This is the long near wall of a toy robot arm's base. It carries no load, but it hides the works and keeps the front wall's folded wing tucked in; that wing ends 211.5 mm forward of the base's rear edge. All lengths here run forward from that edge, and heights from the floor's top face. The floor is 2.5 mm thick and has edge tabs at 82.5 and 184.5 mm. The deck's tabs, at 36.5, 105.5 and 188.5 mm, are centred 31.25 mm up. All five are 15 × 2.5 mm and stand out 3 mm. A foot of the floor passes outwards from 11 to 56 mm, and on it stands a 2.5 mm web, from 11 to 13.5 mm and 29 mm high. The rear wall has a 12 mm upright slot centred 26.5 mm up. The table is 15.5 mm below the floor's top. Children fit the wall by hand, without glue; 30,000 a year.

A wall without load can be light and cheap: 2 mm paper-faced foam board, cut on a steel-rule die that makes the outline and all openings in one stroke.

It is 213.5 mm long, so that it laps the front wall's wing by about 2 mm. It reaches 36.5 mm above the floor's top and 6.5 mm below it, which covers the edges of both boards and still clears the table by 9 mm.

Five slots take the tabs. They are 15 mm long but only 2.2 mm wide, so the foam grips each tab by its faces. A 12 mm tab at the rear end enters the rear wall.

The foot and its web pass right through the wall. I cut a notch for the foot and a slit for the web above it, both open at the bottom, so the wall can be lowered over them and then pushed on the tabs.

The model, in CadQuery:

```python
"""Side wall. x runs rearwards, and the base's rear edge is at x = 162.5; y is the height above the table, and the floor's top is at y = 15.5."""

import cadquery as cq

BOARD = 2.5  # printed model plywood, for the plates that carry load
SKIN = 2
SKIN_GRIP = 0.3
TAB = 12
LONG_TAB = 15
TAB_PROUD = 1  # a plain tab stands so far out of its slot
TAB_CORNER = 0.8
FLOOR_Z, DECK_Z = 13, 45.5  # undersides
FLOOR_TOP = FLOOR_Z + BOARD
BASE_REAR = 162.5
FOOT_LENGTH = 45
REAR_FOOT_X = 129
WALL_BOTTOM = 9
WALL_TOP = 52
WALL_FRONT = -51
SIDE_DECK_TABS, SIDE_FLOOR_TABS, SIDE_END_TAB_Z = (-26, 57, 126), (-22, 80), 42
HOOK_X = REAR_FOOT_X + (FOOT_LENGTH - BOARD) / 2
HOOK_TOP = 44.5


def panel(x0, x1, y0, y1):
    return (
        cq.Workplane("XY")
        .moveTo(x0, y0)
        .rect(x1 - x0, y1 - y0, centered=False)
        .extrude(SKIN / 2, both=True)
    )


def skin_slots(points, length=TAB, takes=BOARD):
    """Slots in foam; each grips a tab by its two faces."""
    return (
        cq.Workplane("XY")
        .pushPoints(points)
        .rect(length, takes - SKIN_GRIP)
        .extrude(SKIN / 2, both=True)
    )


def tab(x, y, length=TAB, reach=BOARD):
    """A tab on the rear edge at x, y; its rounded corners lead it in."""
    return (
        panel(x - TAB_CORNER, x + reach, y - length / 2, y + length / 2)
        .edges("|Z and >X")
        .fillet(TAB_CORNER)
    )


wall = (
    panel(WALL_FRONT, BASE_REAR, WALL_BOTTOM, WALL_TOP)
    .edges("|Z and <X and >Y")
    .fillet(2)
    .union(tab(BASE_REAR, SIDE_END_TAB_Z, TAB, SKIN + TAB_PROUD))
    .cut(panel(REAR_FOOT_X - FOOT_LENGTH / 2, REAR_FOOT_X + FOOT_LENGTH / 2, WALL_BOTTOM, FLOOR_TOP))
    .cut(panel(HOOK_X - BOARD / 2, HOOK_X + BOARD / 2, FLOOR_TOP, HOOK_TOP))
    .cut(skin_slots([(x, DECK_Z + BOARD / 2) for x in SIDE_DECK_TABS], LONG_TAB))
    .cut(skin_slots([(x, FLOOR_Z + BOARD / 2) for x in SIDE_FLOOR_TABS], LONG_TAB))
)

result = wall
```
